The hub joins a small robot's omni wheel to its gearmotor and turns in two bearings; 150 are made a year. With heights outward from the body's wall, the bearings have bores of 10 mm from -3.6 to 0.4 mm and 12 mm from 4 to 8 mm, the motor's 3.98 mm shaft comes in up to 4 mm with a flat 1.5 mm off its centre, and an M3 set screw can be reached only at 2.1 mm. The wheel's plates, with 12 mm bores, stack from 17.5 to 33.5 mm and are held by three M3 x 20 screws on a 22 mm circle, inside rollers that leave a 17 mm radius free; the wheel brings 70 N upward at 31.5 mm, and the motor up to 0.33 N m.

Everything here is round about one axis, so it is turned from 6061-T6 bar. Pilot and flange come first; the journals and the shaft's bore are then cut together while the pilot is held in a collet, which keeps motor and bearings in line.

The journals are 9.99 and 11.99 mm, a sliding fit, since the wheel must come off by hand. A 13 mm neck stops on the outer bearing's inner ring and so sets the wheel's place along the axle.

The inner bearing takes 70 x 25.5 / 7.6 = 235 N. Where the hub steps down to 10 mm round its 4 mm bore, that bends it with 235 x 5.4 / 96 mm³ = 13 MPa, and little more at the set screw's hole, so aluminium is ample.

The flange is 28 mm across, inside the rollers' 17 mm radius, and 4.5 mm thick, of which the screws use 4 mm. An 11.95 mm pilot runs 15.5 mm through the plates and ends 0.5 mm short of the stack, clear of the outside. One tapped hole lets the set screw bear on the shaft's flat.

The model, in CadQuery:

```python
"""Wheel hub. z = 0 lies in the outside of the chassis wall. The neck's end stops on the outer bearing's inner ring."""

import cadquery as cq

SHEET = 2  # thickness of each of the wheel's plates
BOLT_R = 11
INNER_ROW = 19.5
NECK_D, FLANGE_D, FLANGE_T, PILOT_D, PILOT_L = 13, 28, 4.5, 11.95, 15.5
FLANGE_TOP = INNER_ROW - SHEET
HUB_SCREWS, BOLT_TURN, LEAD_IN = 3, 22, 0.5
HUB_BORE, HUB_MOUTH, HUB_BORE_L = 4, 4.6, 9.5
SET_SCREW_Z = 2.1
BEARINGS = {6700: (10, 15, -3.6), 6701: (12, 18, 4)}  # bore, outside, height of the inward face
BEARING_W = 4
JOURNAL_PLAY = 0.01
HUB_START, NECK_START, JOURNAL_STEP = BEARINGS[6700][2], BEARINGS[6701][2] + BEARING_W, BEARINGS[6701][2] - 0.2

journals = [(BEARINGS[6700][0] - JOURNAL_PLAY, HUB_START, JOURNAL_STEP), (BEARINGS[6701][0] - JOURNAL_PLAY, JOURNAL_STEP, NECK_START)]
steps = [(NECK_D, NECK_START, FLANGE_TOP - FLANGE_T), (FLANGE_D, FLANGE_TOP - FLANGE_T, FLANGE_TOP), (PILOT_D, FLANGE_TOP, FLANGE_TOP + PILOT_L)]
hub = cq.Workplane("XY")
for d, low, high in journals + steps:
    hub = hub.union(cq.Workplane("XY", origin=(0, 0, low)).circle(d / 2).extrude(high - low))

hub = hub.faces("<Z or >Z").edges().chamfer(LEAD_IN)
hub = hub.edges(cq.selectors.RadiusNthSelector(-1)).chamfer(LEAD_IN)  # both rims of the flange
hub = (
    hub.edges("%CIRCLE")
    .filter(lambda e: abs(e.Center().z - JOURNAL_STEP) < 0.01 and e.radius() > BEARINGS[6700][0] / 2)
    .chamfer(LEAD_IN)
)

# 4 H7 for the motor's D shaft
hub = hub.faces("<Z").workplane(origin=(0, 0, HUB_START)).cskHole(HUB_BORE, HUB_MOUTH, 90, depth=HUB_BORE_L)

screws = (
    cq.Workplane("XY", origin=(0, 0, FLANGE_TOP))
    .polarArray(BOLT_R, BOLT_TURN, 360, HUB_SCREWS)
    .circle(1.5)  # M3
    .extrude(-FLANGE_T)
)
set_screw = cq.Workplane("YZ", origin=(0, 0, SET_SCREW_Z)).circle(1.5).extrude(NECK_D)  # M3 set screw

result = hub.cut(screws).cut(set_screw)
```
